When a storage bed is open, its lid slopes by 32 degrees down to the head end. Design a stop that keeps the mattress from sliding off there, even if the cloth gives no grip. The mattress weighs up to 30 kg and is up to 200 mm thick.

Datum: the middle of the lid's head edge, at the top of the cloth there. The mattress lies on that cloth, flush with the edge. The lid offers two M6 threads, 250 mm to either side and 286.4 mm in from the edge, under spacers of 12 mm diameter that end 3 mm above the datum. These fixings lie beneath the mattress, so they must be low and smooth. A room wall may stand 25 mm from the edge, and the stop will swing about 5 mm towards it as the lid opens; shut, stay within 15 mm. Dry bedroom, 400 a year.

The slope gives 30 x 9.81 x sin 32 = 156 N. I bend one hoop from 10 mm mild steel rod: two legs under the mattress, two uprights just outside the edge, and a bar across. The uprights take up 10 mm of the 15.

The hoop's top is 90 mm above the cloth, nearly half the height of the thickest mattress. The push then acts 80 mm above the legs, 78 N on each: 6240 N·mm on rod with a modulus of 98 mm³ is 64 MPa.

The legs bear on the cloth at the lid's edge, so the screws nearly 290 mm away hold the ends down and take the push along the legs. There the rod is pressed flat, 19.6 x 4 mm, about the same area of steel, and drilled 6.6 mm for M6. The flats meet the spacers 3 mm up without a crank. All four bends have a 20 mm centre-line radius, so one tool makes them. The hoop is powder-coated. Cut square, the flats would have sharp corners that can catch the mattress, so each ends in a half circle of 9.8 mm radius, and the 2 mm round of the pressed sides runs on round it. The ends are ground to this shape before coating.

CAD program (CadQuery, mm):

```python
"""Retainer.

The origin is the middle of the lid's underside, with the head at +y and z up;
the brief's datum lies at (0, 950, 54).
"""

import cadquery as cq

LENGTH = 1900
CLOTH = 1
FOAM = 5
CORE = CLOTH + FOAM  # inset of the lid's steel frame
LINER_T = 0.5
TOP_T = 0.5
TUBE_W = 30
TUBE_H = 40
BAYS = 7
RAIL = CORE + TUBE_W / 2
BAR_PITCH = (LENGTH - 2 * RAIL) / BAYS
BAR_Y = [(k + 0.5) * BAR_PITCH for k in (1, 2)]  # steel bars across the lid; the second holds the hoop's threads
DECK_T = 6
FRAME_Z = LINER_T + CLOTH
DECK_Z = FRAME_Z + TUBE_H
PAD_Z = DECK_Z + DECK_T
LID_H = PAD_Z + FOAM + TOP_T + CLOTH
HOOP_D, HOOP_R, HOOP_X, HOOP_H = 10, 20, 250, 85
HOOP_FLAT, FLAT_W, FLAT_T, FLAT_RUN, HOOP_HOLE = 24, 1.96 * HOOP_D, 0.4 * HOOP_D, 1.2 * HOOP_D, 6.6
HOOP_Y = (LENGTH + HOOP_D) / 2
HOOP_Z = LID_H + HOOP_D / 2
HOOP_LEG = [(HOOP_X, BAR_Y[1] - HOOP_FLAT / 2, HOOP_Z), (HOOP_X, HOOP_Y, HOOP_Z), (HOOP_X, HOOP_Y, LID_H + HOOP_H)]
HOOP_PATH = HOOP_LEG + [(-x, y, z) for x, y, z in reversed(HOOP_LEG)]

start, *corners, end = [cq.Vector(*p) for p in HOOP_PATH]
pressed = cq.Vector(0, HOOP_FLAT + FLAT_RUN, 0)
path = cq.Wire.makePolygon([start + pressed, *corners, end + pressed]).fillet(HOOP_R)
hoop = (
    cq.Workplane(cq.Plane(start + pressed, (1, 0, 0), (0, 1, 0)))
    .circle(HOOP_D / 2)
    .sweep(path)
)
for tip in (start, end):
    across = cq.Plane(tip, (1, 0, 0), (0, 1, 0))
    middle = cq.Plane(tip + cq.Vector(0, FLAT_W / 2, 0), (1, 0, 0), (0, 1, 0))  # centre of the half-round end
    flat = cq.Workplane(middle).slot2D(FLAT_W, FLAT_T).extrude(HOOP_FLAT - FLAT_W / 2)
    round_end = (  # half a disc, with the same round edge as the flat's sides
        cq.Workplane(middle)
        .moveTo(0, -FLAT_T / 2)
        .lineTo((FLAT_W - FLAT_T) / 2, -FLAT_T / 2)
        .threePointArc((FLAT_W / 2, 0), ((FLAT_W - FLAT_T) / 2, FLAT_T / 2))
        .lineTo(0, FLAT_T / 2)
        .close()
        .revolve(180, (0, 0), (0, 1))
    )
    neck = (
        cq.Workplane(across)
        .workplane(offset=HOOP_FLAT)
        .slot2D(FLAT_W, FLAT_T)
        .workplane(offset=FLAT_RUN)
        .circle(HOOP_D / 2)
        .loft()
    )
    hoop = hoop.union(flat).union(round_end).union(neck)

holes = (
    cq.Workplane("XY", origin=(0, BAR_Y[1], HOOP_Z))
    .pushPoints([(HOOP_X, 0), (-HOOP_X, 0)])
    .circle(HOOP_HOLE / 2)
    .extrude(HOOP_D, both=True)
)

result = hoop.cut(holes)
```
